The head of a narrow-aisle forklift is a welded column that rolls along a beam. This is the column's rear wall, which carries the two rollers that bear the weight. 120 a year.

Datum: the wall's rear face, the head's middle, and the top of the lower bearing plate.
- Side plates: inner faces at 73 mm on both sides.
- Upper bearing plate: underside at 412 mm.
- Rollers: on the rear face, 46 mm to either side, 18 mm up, with M20 studs 20 mm long. With the forks forward each bears 6.7 kN upward, about 13 mm behind the face. With the forks turned aside the load hangs about 680 mm from the head's middle, and one roller bears all 13.4 kN.
- A turning shaft of 60 mm runs upright inside, its axis 45 mm in front of the rear face.
- Three leads of 7.5 mm, side by side, pass through 48 mm to the right and 94.5 mm up. They need a rubber edge.
- All neighbours are steel and can be welded to.

The studs decide the thickness. They are 20 mm long and screw straight into the wall, so 20 mm of S355 gives them thread over their full length. Even the full 13.4 kN on one roller, at 13 mm, adds only 174 N m.

That thickness collides with the shaft, whose surface comes to 15 mm from the rear face. Rather than thin the whole wall, a groove 40 mm wide and 7 mm deep is milled down the inner face. It leaves 13 mm of steel and 2 mm of clearance, and ends 16 mm short of the stud holes.

The plate is laser-cut to 146 x 412 mm, so that it fills the space between the side plates and the bearing plates and closes the column. The stud holes have only 8 mm of steel below them, but they push upward, away from that edge, and the lower plate is welded on there. A 30.5 mm hole takes the leads in a grommet.

The model, in CadQuery:

```python
"""Head back.

Drawn lying on its rear face, z = 0: x is the truck's left, y is up, and z runs forward into the column.
The top of the lower bearing plate is at y = 1118.
"""

import cadquery as cq

LOW_BEAM_Z = (1060, 1095)
TRACK_TOP = 1110
LINK_H = 15
LOOP_R = 55
LOOP_Z = (LOW_BEAM_Z[1] + LINK_H / 2, LOW_BEAM_Z[1] + LINK_H / 2 + 2 * LOOP_R)
HEAD_HALF = 88
HEAD_T = 15
HEAD_IN = HEAD_HALF - HEAD_T
HEAD_PLATE_T = 20
LOW_PLATE_Z = 1088
HIGH_PLATE_Z = 1530
BEARING_PLATE_T = 30
SHAFT_RELIEF_W = 40
SHAFT_RELIEF_H = 7
TRACK_D = 52
TRACK_X = 46

LOAD_Z = TRACK_TOP + TRACK_D / 2
HEAD_LEAD, HEAD_LEAD_D = (-48, LOOP_Z[1]), 30.5

plate_bottom = LOW_PLATE_Z + BEARING_PLATE_T

plate = (
    cq.Workplane("XY")
    .center(0, (plate_bottom + HIGH_PLATE_Z) / 2)
    .rect(2 * HEAD_IN, HIGH_PLATE_Z - plate_bottom)
    .extrude(HEAD_PLATE_T)
)

holes = (
    cq.Workplane("XY")
    .pushPoints([(-TRACK_X, LOAD_Z), (TRACK_X, LOAD_Z)])
    .circle(20 / 2)
    .pushPoints([HEAD_LEAD])
    .circle(HEAD_LEAD_D / 2)
    .extrude(HEAD_PLATE_T)
)

# room for the pinion shaft
shaft_relief = cq.Workplane("XY", origin=(0, LOW_PLATE_Z, HEAD_PLATE_T - SHAFT_RELIEF_H)).box(
    SHAFT_RELIEF_W, HIGH_PLATE_Z - LOW_PLATE_Z, SHAFT_RELIEF_H, centered=(True, False, False)
)

result = plate.cut(holes).cut(shaft_relief)
```
